Under the rollers of a hot dog grill we need a tray that catches fat and is taken out by hand for washing.

It lies on a flat deck between walls 456 mm apart and slides in from the front until it meets a stop. Measure forward from that stop and up from the deck. Drips fall from rollers with axes 37 to 349 mm forward, over a width of 436 mm, and from a shelf edge 12.8 mm forward and 422 mm wide. The deck ends 363 mm forward, and the front panel slopes away below it from 365 mm. Nuts within 3 mm of the stop are 24 mm up; the lowest other fixed parts above are 48 mm up.

It must hold at least 1.5 litres and come out without tools. The operator pulls it with greasy fingers, and it is washed daily with hot water and detergent. We need 3,000 a year.

Daily washing and hot fat call for stainless 304. A sheet 0.5 mm thick, drawn in one stroke from a laser-cut blank and trimmed, gives a tray without seams to trap fat.

The well is 437 mm wide and reaches from 7 to 363 mm forward of the stop, so it lies under every roller and the shelf's edge. At 14.5 mm deep it holds 437 × 356 × 14.5 mm, about 2.25 litres to the brim. The shallow depth suits a single draw, with 10 mm corners in plan and a 3 mm radius round the floor.

A flat rim stiffens the sides and rear. The tray is 451 mm wide, 2.5 mm clear of each wall, so it slides without runners.

At the front the rim turns down into a 9 mm lip. It hangs about 9 mm ahead of the front panel's top edge, and fingers hook behind it from below. Its corners are cut back, and all trimmed edges are brushed.

The model, in FreeCAD:

```python
"""Drip tray. Z = 0 is the deck's top; the stop is at y = DECK_REAR (192.8 mm), and forward is -Y."""

import FreeCAD as App
import Part
from FreeCAD import Vector

DEPTH = 390
WALL_T = 1
COVER_T = 0.6
THIN_T = 0.5
WALL_Y = DEPTH / 2 - 2 * COVER_T
DECK_REAR = WALL_Y - WALL_T
TRAY_W, TRAY_H, TRAY_RIM = 451, 15, 6.5
TRAY_FRONT, TRAY_REAR = -182, DECK_REAR - 0.1


def tray_form(skin):
    """All that lies under the tray's underside (skin 0) or under its upper face (skin THIN_T)."""
    front, rear = TRAY_FRONT + 11, TRAY_REAR - TRAY_RIM
    rim = TRAY_H - THIN_T + skin

    width = TRAY_W - 2 * (TRAY_RIM + skin)
    pocket = Part.makeBox(
        width, rear - front - 2 * skin, TRAY_H, Vector(-width / 2, front + skin, skin)
    )
    corners = [e for e in pocket.Edges if abs(e.CenterOfMass.z - skin - TRAY_H / 2) < 0.1]
    pocket = pocket.makeFillet(10 - skin, corners)
    bottom = [e for e in pocket.Edges if e.CenterOfMass.z < skin + 0.1]
    pocket = pocket.makeFillet(3 - skin, bottom)

    form = Part.makeBox(
        TRAY_W + 60,
        DEPTH + 30,
        40,
        Vector(-(TRAY_W + 60) / 2, TRAY_FRONT + THIN_T - skin, rim - 40),
    )
    front_edge = min(form.Edges, key=lambda e: e.CenterOfMass.y - e.CenterOfMass.z)
    form = form.makeFillet(2 + skin, [front_edge]).cut(pocket)

    top = max(form.Faces, key=lambda f: f.CenterOfMass.z)
    mouth = min(top.Wires, key=lambda w: w.Length)
    return form.makeFillet(2 + skin, mouth.Edges)


envelope = Part.makeBox(
    TRAY_W, TRAY_REAR - TRAY_FRONT, TRAY_H, Vector(-TRAY_W / 2, TRAY_FRONT, 0)
)

# trims the finger lip and eases its corners
x = TRAY_W / 2
lip_points = [(-x, 0), (x, 0), (x, 9), (x - 3, 6), (3 - x, 6), (-x, 9), (-x, 0)]
lip_outline = Part.makePolygon([Vector(px, TRAY_FRONT, pz) for px, pz in lip_points])
lip_trim = Part.Face(lip_outline).extrude(Vector(0, 1, 0))

result = tray_form(THIN_T).cut(tray_form(0)).common(envelope).cut(lip_trim).removeSplitter()
Part.show(result)
```
